This piece carries one end of a robot finger's hinge shaft and closes the side of the joint. The hardened shaft end is 2.97 mm thick and reaches from 3.5 to 5.5 mm from the hinge's middle; it presses sideways with up to 200 N while swinging through 110 degrees, and its gear pushes outward with up to 120 N. The aluminium frame has a 5.00 mm bore, widened to 6 mm from 5.5 mm outward, and the joint's surface is a ball of 7 mm radius. In repair, the shaft must be pushed out toward the opposite side while this piece stays in place. Grease is put in once, at assembly. The yearly need is 1,200.

A plain bush suits a slow, heavily loaded swing: 200 N on 3 × 2 mm is 33 MPa, which greased phosphor bronze bears against a hardened shaft. I turn bush and cover as one piece from bar and ream the bore to 3.00 over 2 mm.

The shank is 5.02 mm for a press fit, with retaining compound against the outward push. A 5.6 mm head stops on the frame's step at 5.5, so the inner face lands at 3.5 and the shaft's end float can be set from it. The head has 0.2 mm of clearance all round because the shank does the locating.

Beyond the reamed length, a 2.8 mm drilling 0.5 deep holds grease. A 1.5 mm hole goes on through the head, so that a drift can push on the shaft's end. The outer face is bevelled to stay close to the ball.

The model, in CadQuery:

```python
"""Finger drift cap."""

import math
import cadquery as cq

# the small hinge
SLOT = 3.5
JOURNAL = 3
SEAT = 5
CAP = 6

JOURNAL_L = 2
DRIFT_D = 1.5  # a hole in this cap, the far one, through which a drift pushes the shaft out
FINGER_BALL = 7
PRESS = 0.02
FAR = 200

CAP_RELIEF, CAP_PLAY = 0.5, 0.4  # drilled beyond the reamed length, for grease; on the diameter of the cap's rim, which locates nothing


def cheek(radius, d):
    """How far from a ball's middle its surface is d across."""
    return round(math.sqrt(radius ** 2 - d ** 2 / 4), 1)


def cap_profile(level):
    """(radius, z) of a hinge cap's outside, from the middle of its face to its foot."""
    rim, top, shoulder, shank = (CAP - CAP_PLAY) / 2, level + 0.15, SLOT + JOURNAL_L, (SEAT + PRESS) / 2
    return [(0, top), (rim - 0.3, top), (rim, top - 0.3), (rim, shoulder), (shank, shoulder), (shank, SLOT + 0.15), (shank - 0.15, SLOT)]


FINGER_CHEEK = cheek(FINGER_BALL, CAP - 0.5)

foot = cq.Workplane("XY", origin=(0, 0, SLOT))

cap = (
    cq.Workplane("XZ")
    .polyline([*cap_profile(FINGER_CHEEK), (0, SLOT)])
    .close()
    .revolve(360, (0, 0, 0), (0, 1, 0))
    .cut(foot.circle(JOURNAL / 2).extrude(JOURNAL_L))
    .cut(foot.circle((JOURNAL - 0.2) / 2).extrude(JOURNAL_L + CAP_RELIEF))
    .cut(foot.circle(DRIFT_D / 2).extrude(FAR - SLOT))
)

result = cap
```
